- Holds rack, pinion and servo of a robot's steering gear on the front axle.
- Datum: the rack's axis at mid-length.
- Rack: two bushes, 25 mm outside, enter from the ends; their shoulders are 120 mm apart.
- Pinion: axis fore and aft, 24 mm above. Two 25 x 42 x 9 mm bearings, outer faces 27 mm behind and 22 mm ahead. The pinion is 36 mm across.
- Servo: face 31 mm behind, pilot 50 mm, four M5 on a 70 mm circle.
- Encoder: face 25 mm ahead, two M4 screws 54 mm apart, level with the pinion; its spigot closes the bearing's bore.
- Bracket: 19 mm below, M6 screws 42 mm to each side, 18 mm ahead and 20 mm behind.
- Peak load: 3 kN along the rack.
- Spray; 200 a year.

At 200 a year, with five faces to machine, I mill it from a 6061 block, 120 x 56 mm and 75 mm high.

Both bearings sit in one 42 mm bore that runs right through, so they are in line without a second setting. The 36 mm pinion slides in by the same bore. That bore reaches down to 3 mm above the rack's axis and breaks into the 25 mm cross bore, which opens the window where the teeth meet. A 50 mm recess, 4 mm deep, centres the servo on it.

Above the rack the block narrows from 120 to 64 mm, which still leaves metal round the upper servo screws.

The foot's M6 threads are 13 mm deep, because aluminium needs a grip of more than one and a half diameters. Four screws at 9 kN, with a friction of 0.15, hold 5.4 kN against the rack's 3.

CAD program (CadQuery, mm):

```python
"""Rack housing. The rack along x, y up, the front on +z."""

import math
import cadquery as cq

B61905 = (25, 42, 9)
HOUSING_FIT = 0.02
LEAD_IN = 0.5
RACK_Z = 247
RACK_PITCH_LINE = 7.5
HOUSING_W, HOUSING_FRONT, HOUSING_BACK, HOUSING_UNDER, HOUSING_OVER, HOUSING_CROWN = 120, 25, 31, 19, 56, 64  # about the rack
HOUSING_SCREWS = [(x, y) for x in (-42, 42) for y in (-18, 20)]
RACK_BUSH_D = 25
REDUCER_PILOT = 50
REDUCER_CIRCLE = 70
PINION_ROOM, ENCODER_PITCH, PILOT_DEPTH, HOUSING_THREADS = B61905[1] - HOUSING_FIT, 54, 4, {4: 10, 5: 12, 6: 13}
MODULE_1 = 1.5
PINION_TEETH = 22
PINION_Z = RACK_Z + RACK_PITCH_LINE + MODULE_1 * PINION_TEETH / 2
PITCH = {3: 0.5, 4: 0.7, 5: 0.8, 6: 1, 8: 1.25, 10: 1.5, 12: 1.75, 16: 2}
SIDES = (-1, 1)


def polar(radius, angle):
    return radius * math.cos(math.radians(angle)), radius * math.sin(math.radians(angle))


def bolt_circle(diameter, count, start=0):
    return [polar(diameter / 2, start + 360 * k / count) for k in range(count)]


def mirrored(half):
    """An outline from its right half."""
    return [*half, *[(-x, y) for x, y in reversed(half)]]


HOUSING_OUTLINE = mirrored([(HOUSING_W / 2, -HOUSING_UNDER), (HOUSING_W / 2, HOUSING_UNDER + 3), (HOUSING_CROWN / 2, HOUSING_OVER)])
REDUCER_SCREWS = [(x, PINION_Z - RACK_Z + y) for x, y in bolt_circle(REDUCER_CIRCLE, 4, 45)]
ENCODER_SCREWS = [(side * ENCODER_PITCH / 2, PINION_Z - RACK_Z) for side in SIDES]


def tapped(body, plane, spots, thread, depth, spare=3):
    """Blind tapped holes, drilled so many pitches deeper."""
    core = round(thread - PITCH[thread], 1)
    threads = cq.Workplane(plane).pushPoints(spots).circle(thread / 2).extrude(-depth)
    drilled = cq.Workplane(plane).pushPoints(spots).circle(core / 2).extrude(-(depth + spare * PITCH[thread]))
    return body.cut(threads).cut(drilled)


front = cq.Plane((0, 0, HOUSING_FRONT), (1, 0, 0), (0, 0, 1))
back = cq.Plane((0, 0, -HOUSING_BACK), (-1, 0, 0), (0, 0, -1))
under = cq.Plane((0, -HOUSING_UNDER, 0), (-1, 0, 0), (0, -1, 0))

# The block, with the rack's bore and its lead-ins
part = (
    cq.Workplane("XY", origin=(0, 0, -HOUSING_BACK))
    .polyline(HOUSING_OUTLINE)
    .close()
    .extrude(HOUSING_FRONT + HOUSING_BACK)
    .cut(cq.Workplane("YZ").circle(RACK_BUSH_D / 2).extrude(HOUSING_W / 2, both=True))
    .faces("<X or >X")
    .edges("%CIRCLE")
    .chamfer(LEAD_IN)
)

# The pinion's room and the reducer's pilot, as (radius, z) from the back to the front
room, pilot, step = PINION_ROOM / 2, REDUCER_PILOT / 2, PILOT_DEPTH - HOUSING_BACK
pinion = (
    cq.Workplane("YZ", origin=(0, PINION_Z - RACK_Z, 0))
    .polyline([
        (0, -HOUSING_BACK),
        (pilot + LEAD_IN, -HOUSING_BACK),
        (pilot, -HOUSING_BACK + LEAD_IN),
        (pilot, step),
        (room + LEAD_IN, step),
        (room, step + LEAD_IN),
        (room, HOUSING_FRONT - LEAD_IN),
        (room + LEAD_IN, HOUSING_FRONT),
        (0, HOUSING_FRONT),
    ])
    .close()
    .revolve(360, (0, 0), (0, 1))
)
part = part.cut(pinion)

part = tapped(part, back, REDUCER_SCREWS, 5, HOUSING_THREADS[5])
part = tapped(part, front, ENCODER_SCREWS, 4, HOUSING_THREADS[4])
part = tapped(part, under, HOUSING_SCREWS, 6, HOUSING_THREADS[6])

result = part
```
